This is the rear half of a guide robot's floor; it carries the pivot of both drive rockers. Datum: robot centre, x left, y rear, mm.

Outline: within x ±240, y 335, corners R60, rear bowed R1500. Motors hang ahead of y 45.

Screwed from above: tie (0 and ±95, 64); battery strap (±92, 150), both M5; pivot blocks underneath, M6 (±120.3, 109 and 151).

From below: posts, M8 (±175.5, 135), (175.5, 180), (−185, 270); battery keeper, M5 (±25, 304.5); cover lugs, M4 (±79.4, 317.8), (±224.9, 215); wheel guards, M5 (±220, 115); bumper, M5 (±176, 304.5), (±220, 160 and 245), (±50, 322.5).

Lead grommets, 12 mm: (96, 296), (−198, 131).

Moving through the floor: 160 mm wheels outside x 180, axle at y 0; rockers, x 140–174, to y 103; castors sweeping radius 54 about (±130, 234).

Worst load: 550 N up on each block. Indoors, wet at times. 60 a year.

The plate must carry the pivot load out to the posts, past openings for wheels, rockers and castors. I make it flat, from 5 mm S235: laser-cut, drilled, tapped and powder-coated.

The critical place is the strip between rocker slot and castor hole, 66 mm wide at x 137. There 550 N × 38.5 mm from the post gives 21 N m. On 66 × 5 mm that is about 76 MPa, a third of yield, so no rib is needed.

Five millimetres also holds an M5 thread. Tie, strap and bumper screws therefore go straight into the plate, while everything that brings its own thread gets a clearance hole. The castor holes are 114 mm, 3 mm clear of the sweep all round. The rocker slots start 3 mm inside the rockers, and the wheel bays end 12 mm beyond the tyres. The outline stays 1 mm inside the limit.

CAD program (FreeCAD, mm):

```python
"""Rear floor plate."""

import math

import FreeCAD as App
import Part
from FreeCAD import Vector

WIDTH, LENGTH, CORNER = 480, 670, 60
BOW, BOW_ANGLE = 1500, 6.5  # front and rear are bowed on this radius, through this angle to each side
COVER_T = 3
FLOOR_T = 5
THIN = 2
THICK = 3
CLEAR = {3: 3.4, 4: 4.5, 5: 5.5, 6: 6.6, 8: 9}


def pair(x, y):
    return [(x, y), (-x, y)]


def turned(points):
    """The points, and their twins on the other half of the chassis."""
    return [*points, *((-x, -y) for x, y in points)]


def tan(degrees):
    return math.tan(math.radians(degrees))


CARRIER_X = 174
CARRIER_T = 34
PIVOT_Y = 130
BUSH_FLANGE = 1.5
END_PLAY = 0.2
ROCKER_X = CARRIER_X - CARRIER_T / 2
BLOCK_W = 36
BLOCK_SCREWS = (-21, 21)
BLOCK_X = CARRIER_X - CARRIER_T - BUSH_FLANGE - END_PLAY - BLOCK_W / 2
BLOCK_HOLES = [p for y in BLOCK_SCREWS for p in pair(BLOCK_X, PIVOT_Y + y)]
CASTOR_X = 130
REAR_CASTOR_Y, CASTOR_ROOM, ROCKER_SLOT = 232, 114, (137, 111)  # the rockers and their castors move in these openings of the floor
FLOOR_INSET, FLOOR_EDGE, WHEEL_BAY = 1, 45, (172, 92)
TUNNEL_HOLES = [(x, -64) for x in (-95, 0, 95)]
CORNER_POST = (185, -270)
WALL_X = 185
BAR_T = 15
BAR_Y = (-135, 180)
BAR_X = WALL_X - THIN - BAR_T / 2
BAR_PLACES = [(BAR_X, BAR_Y[0]), (-BAR_X, -BAR_Y[1])]
PIVOT_POST = (BAR_X, -BAR_Y[0])  # so that each side has a post beside its pivot
POSTS = [*turned([CORNER_POST, *BAR_PLACES]), PIVOT_POST]
BATTERY = (150, 200, 138)
BATTERY_Y = 184
STRAP_HOLES = pair(92, 150)
KEEPER_HOLES = pair(25, 20)
KEEPER_Y = BATTERY_Y + BATTERY[1] / 2 + 0.5
END_LEADS, SIDE_LEAD = [(0, -298), (96, 296)], (198, -131)  # where the safety edges' leads pass the floor
TAB_HOLE = 19
END_TABS = (-160, -245)
SIDE_TAB = 115
STAY_D = 15
STAY_X = 50
LUG_HOLE = 12
LUG_X = 80
LOWER_LUG_Y = -139
BOND = 0.1
BACKING_LUG_Y = 215
LEAD_BORE = 8
GROMMET_WALL = 2


def placed(x, y, angle=0):
    return App.Placement(Vector(x, y, 0), App.Rotation(Vector(0, 0, 1), angle))


def seen(place, points):
    """Where points of a placed piece lie in plan."""
    spots = [place.multVec(Vector(x, y, 0)) for x, y in points]
    return [(p.x, p.y) for p in spots]


def arcs(points, radii):
    """Lines through the points, with a tangent arc of the given radius at each corner."""
    points, edges = [Vector(x, y, 0) for x, y in points], []
    here = points[0]
    for a, b, c, r in zip(points, points[1:], points[2:], radii):
        u, v = (b - a).normalize(), (c - b).normalize()
        half = u.getAngle(v) / 2
        reach = r * math.tan(half)
        start, end = b - u * reach, b + v * reach
        middle = b + (v - u).normalize() * (r / math.cos(half) - r)
        edges += [Part.LineSegment(here, start).toShape(), Part.Arc(start, middle, end).toShape()]
        here = end
    return [*edges, Part.LineSegment(here, points[-1]).toShape()]


def nose(inset, end):
    """The corner points of the base's outline, round the front from y = end to y = end."""
    x, y = WIDTH / 2 - inset, BOW - LENGTH / 2 - (BOW - inset) / math.cos(math.radians(BOW_ANGLE))
    return [(-x, end), (-x, y + x * tan(BOW_ANGLE)), (0, y), (x, y + x * tan(BOW_ANGLE)), (x, end)]


def nose_radii(inset):
    return [CORNER - inset, BOW - inset, CORNER - inset]


def half_plan(inset, end):
    points = nose(inset, end)
    closing = Part.LineSegment(Vector(*points[-1], 0), Vector(*points[0], 0)).toShape()
    return Part.Face(Part.Wire([*arcs(points, nose_radii(inset)), closing]))


def on_bow(x, inset):
    """A place on the front of the outline, with +y pointing inward."""
    angle = math.asin(x / (BOW - inset))
    return placed(x, BOW - LENGTH / 2 - (BOW - inset) * math.cos(angle), math.degrees(angle))


def on_side(side, y, inset):
    return placed(side * (WIDTH / 2 - inset), y, 90 * side)


def on_flat(side, inset):
    """The middle of the short flat between bow and corner."""
    return on_bow(side * (BOW - inset) * math.sin(math.radians(BOW_ANGLE)), inset) * placed(side * 8.5, 0)


def drill(shape, d, points):
    return shape.cut([Part.makeCylinder(d / 2, FLOOR_T, Vector(x, y, 0)) for x, y in points])


def cut_out(shape, size, points):
    """Openings of (width, height, corner radius)."""
    width, height, radius = size
    openings = []
    for x, y in points:
        box = Part.makeBox(width, height, FLOOR_T, Vector(x - width / 2, y - height / 2, 0))
        upright = [e for e in box.Edges if e.BoundBox.ZLength > FLOOR_T / 2]
        openings.append(box.makeFillet(radius, upright))
    return shape.cut(openings)


HALVES = [placed(0, 0), placed(0, 0, 180)]
END_TAB_PLACES = [p for s in (1, -1) for p in (on_flat(s, FLOOR_INSET), *(on_side(s, y, FLOOR_INSET) for y in END_TABS))]
SIDE_TAB_PLACES = [on_side(1, y, FLOOR_INSET) for y in (-SIDE_TAB, SIDE_TAB)]
LUG_INSET = COVER_T + BOND
END_LUGS = [on_bow(x, LUG_INSET) for x in (LUG_X, -LUG_X)]
LOWER_LUGS = [*END_LUGS, *(on_side(s, LOWER_LUG_Y, LUG_INSET) for s in (1, -1)), *(HALVES[1] * p for p in END_LUGS)]
BACKING_LUGS = [on_side(s, BACKING_LUG_Y, LUG_INSET) for s in (1, -1)]
STAYS = [p for x in (STAY_X, -STAY_X) for p in seen(on_bow(x, FLOOR_INSET + THICK + 0.2 + STAY_D / 2), [(0, 0)])]
REAR_CASTORS = pair(-CASTOR_X, REAR_CASTOR_Y)


def holes_of(places, reach):
    return [p for place in places for p in seen(place, [(0, reach)])]


def around(centres, points):
    return [(x + u, y + v) for x, y in centres for u, v in points]


def floor_half(way):
    """What the floor's front half (-1) and rear half (1) share; the motors hang between them."""
    here = lambda points: [p for p in points if p[1] * way > 0]
    plan = half_plan(FLOOR_INSET, -FLOOR_EDGE).transformed(HALVES[way > 0].toMatrix())
    half = plan.extrude(Vector(0, 0, FLOOR_T))
    half = cut_out(half, (WIDTH - 2 * WHEEL_BAY[0] + 20, 2 * WHEEL_BAY[1], 6), pair(WIDTH / 2 + 10, 0))
    half = drill(half, 5, here(turned(TUNNEL_HOLES + holes_of(END_TAB_PLACES, TAB_HOLE) + STAYS)))
    half = drill(half, CLEAR[5], here(turned(holes_of(SIDE_TAB_PLACES, TAB_HOLE))))
    half = drill(half, CLEAR[4], here(holes_of(LOWER_LUGS + BACKING_LUGS, LUG_HOLE)))
    half = drill(half, CLEAR[8], here(POSTS))
    return drill(half, LEAD_BORE + 2 * GROMMET_WALL, here(END_LEADS + turned([SIDE_LEAD])))


x, y = ROCKER_SLOT
plate = floor_half(1)
plate = cut_out(plate, (2 * (ROCKER_X - x) + 4, 2 * y, 3), pair(ROCKER_X + 2, 0))
plate = drill(plate, CASTOR_ROOM, around(REAR_CASTORS, [(0, 2)]))  # a castor moves back as it rises
plate = drill(plate, CLEAR[6], BLOCK_HOLES)
plate = drill(plate, 5, STRAP_HOLES)
plate = drill(plate, CLEAR[5], around([(0, KEEPER_Y)], KEEPER_HOLES))

result = plate
Part.show(result)
```
